A spraying drone of 35 kg stands on four legs that lean out by 20 degrees, and its tank hangs from them in flight. Positions are along the leg, upward from the axis of the skid at its foot.

The leg meets:
- the skid, an 18 mm tube that crosses at 0, with a clamp round both whose shoulder is at 9.9 mm;
- a brace to the opposite leg, whose clamp closes round 20 mm, with an M3 bolt through the leg's middle at 80 mm;
- the tank's bracket, which grips 20 mm round from 328 to 356 mm;
- a round socket in the body, 20.1 mm across, from 417 mm to its floor at 451.9 mm, with an M3 cross bolt at 441.9 mm.

Both bolts run fore and aft. A hard landing puts 172 N upward on the foot. In flight the tank pulls down with up to 110 N. Keep it light and cheap, for wet fields. Quantity: 1,200 a year.

Every neighbour grips a round of 20 mm, so the leg is one straight tube, sawn and drilled. I take phenolic laminate with a 1.5 mm wall. It weighs about 52 g, half of what aluminium would.

On landing, the part of the 172 N across the leg is 172 x sin 20° = 59 N. It acts 80 mm below the brace and bends the leg there with 4.7 N m, or 13 N/mm2. The brace is what makes this possible: without it the leg would see 25 N m and 65 N/mm2 at the socket's mouth.

The tube is 442 mm long and reaches from the lower clamp's shoulder to the socket's floor. Two 3.2 mm holes pass through both walls, 70 and 432 mm from the foot. They run fore and aft, so they lie where the sideways bending stress is lowest. In flight the upper bolt carries the tank: 110 N on two walls is 12 N/mm2.

The part in CadQuery (millimetres):

```python
"""Leg. Z runs up the tube from its lower end, which lies 9.9 mm above the skid's axis; Y runs fore and aft."""

from math import cos, radians
import cadquery as cq

ARM_Z = 476
CLEAR = {2.5: 2.7, 3: 3.2, 4: 4.3, 6: 6.4}  # clearance holes by screw size
PLATE_T = 2.5
BAY = 44
FLOOR_Z = ARM_Z - BAY / 2
BELLY_Z = FLOOR_Z - PLATE_T
GEAR_D, GEAR_WALL = 20, 1.5
FOAM_D = 33
SKID_Z = FOAM_D / 2
LEG_LEAN = 20
LEG_L = 442
LEG_TOP = (BELLY_Z - SKID_Z) / cos(radians(LEG_LEAN))  # along the leg, from the skid's axis to the bottom plate
BRACE_AT = 80
WEDGE_T = 11
LEG_FOOT = LEG_TOP - WEDGE_T - LEG_L
LEG_BOLT = 10  # from the leg's top to the cross bolt by which it carries the tank in flight

LEG_HOLES = (BRACE_AT - LEG_FOOT, LEG_L - LEG_BOLT)

drills = (
    cq.Workplane("XZ")
    .pushPoints([(0, z) for z in LEG_HOLES])
    .circle(CLEAR[3] / 2)
    .extrude(GEAR_D, both=True)
)

leg = (
    cq.Workplane("XY")
    .circle(GEAR_D / 2)
    .circle(GEAR_D / 2 - GEAR_WALL)
    .extrude(LEG_L)
    .cut(drills)
)

result = leg
```
